This is the central housing of a model-aircraft servo, with heights taken from the base and x from the case's middle. From below it receives a 15 mm round motor at x = −9.95 (face at 19.6, 4.4 mm front boss, 1.4 mm holes at y = ±4.8, pinion up to 21.7) and a 10 mm square potentiometer at x = 9.75, whose 2.5 mm shaft passes upward. A control board 16.6 mm wide lies under both, its upper face at 4.6. Above, 1.5 mm gear pins start at x = −1.05, height 17.4, and x = −10.25, height 22.4; a 15.5 mm wheel on the first pin meshes with the motor pinion from 20.6 to 21.5, a 15.8 mm wheel on the second runs from 21.75 to 23.25, hollow to 6.9 mm about a hub that stands at 24.4, and the output gear runs about x = 9.75, standing at 27.3, with up to 94 N sideways. Covers meet it at 3.2 and 24.0, four 2 mm screws pass at (±17.2, ±7.3), a flat lead leaves the +x end at 2.9 in a strain relief, whose neck is 5.6 mm wide and squeezed to 2.6 mm high, and everything drops into a 40 x 20 mm cut-out; 100,000 a year.

Everything here hangs on one floor between motor and gears, so I mould the body in PA6-GF30, cored from both ends, with a floor 1 mm thick, 0.8 mm under the wheel, and half a degree of draft outside. At 39 x 19 mm it clears the cut-out by 0.5 mm a side.

The end pin stands almost over the motor's pinion. A tower with a 1 mm roof bridges the pinion, open on the side where the wheel meshes, and a post on it holds 2 mm of pin. I cut the post back to 7.85 mm from the middle pin, so the wheel drops straight past.

A hollow journal, 4.6 mm across at its top, carries the output gear and lets the potentiometer's shaft through. Three ribs brace its foot against the side load.

Motor and potentiometer seats are clear, with crush ribs 0.09 mm tight, because a plain moulded bore would be loose or split. The long screw holes are cored from both ends.

CAD program (CadQuery, mm):

```python
"""Middle body."""

from math import radians, sqrt, tan
import cadquery as cq

CASE_L, CASE_W, CORNER_R = 39.0, 19.0, 2.2  # at the lower seam; drops into the 40 x 20 standard servo tray
LOW_SEAM, HIGH_SEAM = 3.2, 24.0
DRAFT, COVER_DRAFT = 0.5, 1.5
SEAM_INSET = (HIGH_SEAM - LOW_SEAM) * tan(radians(DRAFT))
EDGE_R, ROOT_R = 0.4, 0.25
WALL = 1.0
LEAD_IN = 0.3
SCREW_X, SCREW_Y, BOSS_R = 17.2, 7.3, 2.0
SCREW_PLACES = [(sx * SCREW_X, sy * SCREW_Y) for sx in (1, -1) for sy in (1, -1)]
CLEAR_D = 2.2
LIP_H = 0.5
LIP_X, LIP_Y = 14.8, 4.9  # the lips end short of the screw bosses
SEAT_PLAY, CRUSH, CRUSH_R = 0.1, 0.09, 0.3  # a moulded press seat is clear, and its ribs are tight, both on the diameter
PIN_CRUSH = 0.02  # all that the pins' small bosses bear; blind seats at both ends keep the pins in
OUTPUT_X, LAST_CENTRES, CENTRES, FIRST_CENTRES = 9.75, 10.8, 9.2, 8.9  # the output's place, then the centre distances from output to middle pin, middle to end pin, and middle pin to motor
MIDDLE_X = OUTPUT_X - LAST_CENTRES
END_X, MOTOR_X = MIDDLE_X - CENTRES, MIDDLE_X - FIRST_CENTRES
PIN_D, MIDDLE_PIN_L, END_PIN_L, PIN_TOP = 1.5, 16.0, 11.0, 33.4
FIRST_Z = 20.6
JOURNAL_D, JOURNAL_TOP, JOURNAL_BORE = 4.6, 27.3, 2.8  # at its top; the gear's bore has the same draft, and stands on that top
PIN_BOSS_D = 3.4
FLOOR_Z = 20.6
UNDER_Z = FLOOR_Z - WALL
TRAY_WALL, LIP_W = 0.9, 0.4
TOWER_D, TOWER_TOP, TOWER_ROOF, TOWER_DRAFT = 6.3, 22.9, 21.9, 3
POST_D, POST_TOP, POST_CLEAR_R = 3.1, 24.4, 7.85  # the end pin's post is cut back, so that the first wheel drops straight past it
FIRST_ROOM_R, FIRST_RECESS = 8.0, 0.2
POCKET_Z, POCKET_PLAY, POCKET_SIDE = 12.5, 0.05, 3.5
MOTOR_PILOT_D = 4.42
RIB_W, JOURNAL_RIB_H, POT_RIB_L, POT_RIB_H, POT_CRUSH_PITCH = 1.0, 2.6, 7.6, 3.0, 6.4
LEDGE_PLACES, LEDGE_Y = (1.5, 11.5), 7.4
MOTOR_D = 15.0
MOTOR_L = 15.0
PEG_Y, PEG_D, PEG_H = 4.8, 1.3, 0.8
POT_W = 10.0
POT_PLAY = 0.1
BOARD_TOP = UNDER_Z - MOTOR_L
LEAD_Z = 2.9
NECK_W = 5.6
NECK_H = 2.6


def level(z, x=0.0):
    return cq.Workplane("XY", origin=(x, 0, z))


def lean(height):
    """How far a wall with the least draft leans over its height."""
    return height * tan(radians(DRAFT))


def under(z, x=0.0):
    """The plane at height z, looking down."""
    return cq.Workplane(cq.Plane((x, 0, z), (1, 0, 0), (0, 0, -1)))


def cone(r1, r2, height, place, way=1):
    """A cone that runs from its place upward (way 1) or downward (way -1)."""
    return cq.Solid.makeCone(r1, r2, height, cq.Vector(*place), cq.Vector(0, 0, way))


def room_outline(inset):
    """The inside of the case between its four screw bosses."""
    return (
        cq.Sketch()
        .rect(CASE_L - 2 * inset, CASE_W - 2 * inset)
        .push(SCREW_PLACES)
        .circle(BOSS_R, mode="s")
        .reset()
        .clean()
        .vertices()
        .fillet(EDGE_R)
    )


def lips(z, inset, width, height):
    """Four straight strips inside the walls, from boss to boss."""
    long_lips = level(z).rarray(1, CASE_W - 2 * inset - width, 1, 2).rect(2 * LIP_X, width).extrude(height)
    short_lips = level(z).rarray(CASE_L - 2 * inset - width, 1, 2, 1).rect(width, 2 * LIP_Y).extrude(height)
    return long_lips.add(short_lips)


def pin_seat():
    """A clear bore with four flats that grip the pin."""
    return cq.Sketch().circle((PIN_D + SEAT_PLAY) / 2).rect(PIN_D - PIN_CRUSH, PIN_D - PIN_CRUSH, mode="i")


def lead_in(x, y, z, d, way, size=LEAD_IN):
    """Chamfers the mouth of a hole that runs from z upward (way 1) or downward (way -1)."""
    return cone(d / 2 + size, d / 2 - size, 2 * size, (x, y, z), way)


def crush_ribs(x, places, height):
    """Upright ribs under the gear floor that grip what is pushed in from below; each ends in a lead-in."""
    rib = (
        cq.Workplane("XZ")
        .polyline([(0, 0), (CRUSH_R, 0), (CRUSH_R, 2 * LEAD_IN - height), (CRUSH_R / 4, -height), (0, -height)])
        .close()
        .revolve(360, (0, 0, 0), (0, 1, 0))
        .val()
    )
    return level(UNDER_Z, x).pushPoints(places).eachpoint(lambda loc: rib.moved(loc), True)


body = (
    level(LOW_SEAM)
    .placeSketch(cq.Sketch().rect(CASE_L, CASE_W).vertices().fillet(CORNER_R))
    .extrude(HIGH_SEAM - LOW_SEAM, taper=DRAFT)
)

# Room for motor and electronics below the floor, gear tray and lips above it
body = body.cut(level(LOW_SEAM).placeSketch(room_outline(WALL)).extrude(UNDER_Z - LOW_SEAM, taper=DRAFT))
tray = (
    level(FLOOR_Z)
    .placeSketch(room_outline(SEAM_INSET + TRAY_WALL))
    .extrude(HIGH_SEAM - FLOOR_Z)
    .faces("<Z")
    .edges()
    .fillet(ROOT_R)
)
body = body.cut(tray)
body = body.union(lips(HIGH_SEAM, SEAM_INSET + TRAY_WALL - LIP_W, LIP_W, LIP_H))

# Tower over the motor pinion, the first wheel's recess and seat, and the end pin's post
body = body.union(level(FLOOR_Z, END_X).circle(TOWER_D / 2).extrude(TOWER_TOP - FLOOR_Z, taper=TOWER_DRAFT))
body = body.cut(cone(FIRST_ROOM_R, FIRST_ROOM_R + 0.1, HIGH_SEAM - FIRST_Z, (MIDDLE_X, 0, FIRST_Z - FIRST_RECESS)))
body = body.union(level(FIRST_Z - FIRST_RECESS, MIDDLE_X).circle(PIN_BOSS_D / 2).extrude(FIRST_RECESS))
post = (
    cq.Sketch()
    .push([(END_X, 0)])
    .circle(POST_D / 2)
    .reset()
    .push([(MIDDLE_X, 0)])
    .circle(POST_CLEAR_R, mode="s")
    .reset()
)
body = body.union(level(TOWER_ROOF).placeSketch(post).extrude(POST_TOP - TOWER_ROOF, taper=DRAFT))

# Output journal and its three ribs
journal_h = JOURNAL_TOP - FLOOR_Z
journal = (
    cq.Workplane(obj=cone(JOURNAL_D / 2 + lean(journal_h), JOURNAL_D / 2, journal_h, (OUTPUT_X, 0, FLOOR_Z)))
    .faces(">Z")
    .edges()
    .chamfer(0.2)
)
rib_l = CASE_L / 2 - TRAY_WALL - OUTPUT_X
journal_ribs = (
    level(FLOOR_Z, OUTPUT_X)
    .rect(RIB_W, CASE_W - 2 * TRAY_WALL)
    .extrude(JOURNAL_RIB_H)
    .moveTo(rib_l / 2, 0)
    .rect(rib_l, RIB_W)
    .extrude(JOURNAL_RIB_H)
)
body = body.union(journal).union(journal_ribs)

# Motor pocket: a curved wall across the case, and three ribs on the case's walls
wall_r = MOTOR_D / 2 + WALL + 0.1
wall_x, wall_y = POCKET_SIDE + RIB_W, (CASE_W - WALL) / 2
bend_y = sqrt(wall_r**2 - wall_x**2)
pocket_wall = (
    under(UNDER_Z, MOTOR_X)
    .moveTo(POCKET_SIDE, -wall_y)
    .lineTo(wall_x, -wall_y)
    .lineTo(wall_x, -bend_y)
    .threePointArc((wall_r, 0), (wall_x, bend_y))
    .lineTo(wall_x, wall_y)
    .lineTo(POCKET_SIDE, wall_y)
    .close()
    .extrude(UNDER_Z - POCKET_Z, taper=DRAFT)
)
pocket_ribs = (
    under(UNDER_Z, MOTOR_X)
    .polarArray(MOTOR_D / 2 + WALL / 2, 90, 180, 3)
    .rect(2 * WALL, RIB_W)
    .extrude(UNDER_Z - POCKET_Z, taper=DRAFT)
)
body = body.union(pocket_wall).union(pocket_ribs)

# Middle pin's boss, the four walls of the potentiometer's seat with two crush ribs each, and board ledges
body = body.union(
    under(UNDER_Z, MIDDLE_X).circle(PIN_BOSS_D / 2).extrude(UNDER_Z - (PIN_TOP - MIDDLE_PIN_L - WALL))
)
body = body.union(
    under(UNDER_Z, OUTPUT_X)
    .polarArray((POT_W + RIB_W) / 2 + POT_PLAY, 0, 360, 4)
    .rect(RIB_W, POT_RIB_L)
    .extrude(POT_RIB_H, taper=COVER_DRAFT)
)
side, along = (POT_W - CRUSH) / 2 + CRUSH_R, POT_CRUSH_PITCH / 2
pot_places = [(i * x, k * y) for x, y in ((side, along), (along, side)) for i in (-1, 1) for k in (-1, 1)]
body = body.union(crush_ribs(OUTPUT_X, pot_places, POT_RIB_H))
ledge_l = CASE_W / 2 - WALL / 2 - LEDGE_Y
body = body.union(
    under(UNDER_Z)
    .pushPoints([(x, k * (LEDGE_Y + ledge_l / 2)) for x in LEDGE_PLACES for k in (-1, 1)])
    .rect(RIB_W + 0.1, ledge_l)
    .extrude(UNDER_Z - BOARD_TOP, taper=DRAFT)
)

# Motor pocket with four crush ribs on the can, pilot for the motor's boss, pinion room and clocking peg
pocket_r, pilot_r = MOTOR_D / 2 + POCKET_PLAY, MOTOR_PILOT_D / 2
mouth_r = pocket_r + lean(UNDER_Z - POCKET_Z)
roof_r = pilot_r - (TOWER_ROOF - FLOOR_Z) * tan(radians(TOWER_DRAFT))
pocket = (
    cq.Workplane("XZ", origin=(MOTOR_X, 0, 0))
    .polyline([
        (0, POCKET_Z), (mouth_r + LEAD_IN, POCKET_Z), (mouth_r, POCKET_Z + 2 * LEAD_IN), (pocket_r, UNDER_Z), (pilot_r + 0.15, UNDER_Z),
        (pilot_r, UNDER_Z + 0.15), (pilot_r, FLOOR_Z), (roof_r, TOWER_ROOF), (0, TOWER_ROOF),
    ])
    .close()
    .revolve(360, (0, 0, 0), (0, 1, 0))
)
body = body.cut(pocket)
can_r = (MOTOR_D - CRUSH) / 2 + CRUSH_R
body = body.union(
    crush_ribs(MOTOR_X, [(can_r, 0), (0, can_r), (-can_r, 0), (0, -can_r)], UNDER_Z - POCKET_Z - WALL)
)
body = body.union(level(UNDER_Z, MOTOR_X).moveTo(0, PEG_Y).circle(PEG_D / 2).extrude(-PEG_H))

# Pin seats and journal bore
for x, top, length in ((MIDDLE_X, FIRST_Z, MIDDLE_PIN_L), (END_X, POST_TOP, END_PIN_L)):
    body = body.cut(level(PIN_TOP - length, x).placeSketch(pin_seat()).extrude(length))
    body = body.cut(lead_in(x, 0, top, PIN_D - PIN_CRUSH, -1, 0.2))
body = body.cut(cone(JOURNAL_BORE / 2 + 0.06, JOURNAL_BORE / 2, JOURNAL_TOP - UNDER_Z, (OUTPUT_X, 0, UNDER_Z)))
body = body.cut(lead_in(OUTPUT_X, 0, UNDER_Z, JOURNAL_BORE + 0.12, 1))

# Screw holes, cored from both ends
half = (HIGH_SEAM - LOW_SEAM) / 2
for x, y in SCREW_PLACES:
    for way in (1, -1):
        body = body.cut(cone(CLEAR_D / 2, CLEAR_D / 2 + 0.1, half, (x, y, LOW_SEAM + half), way))

# Upper half of the notch for the strain relief
body = body.cut(cq.Workplane("XY", origin=(CASE_L / 2, 0, LEAD_Z)).box(4 * WALL, NECK_W, NECK_H))

result = body
```
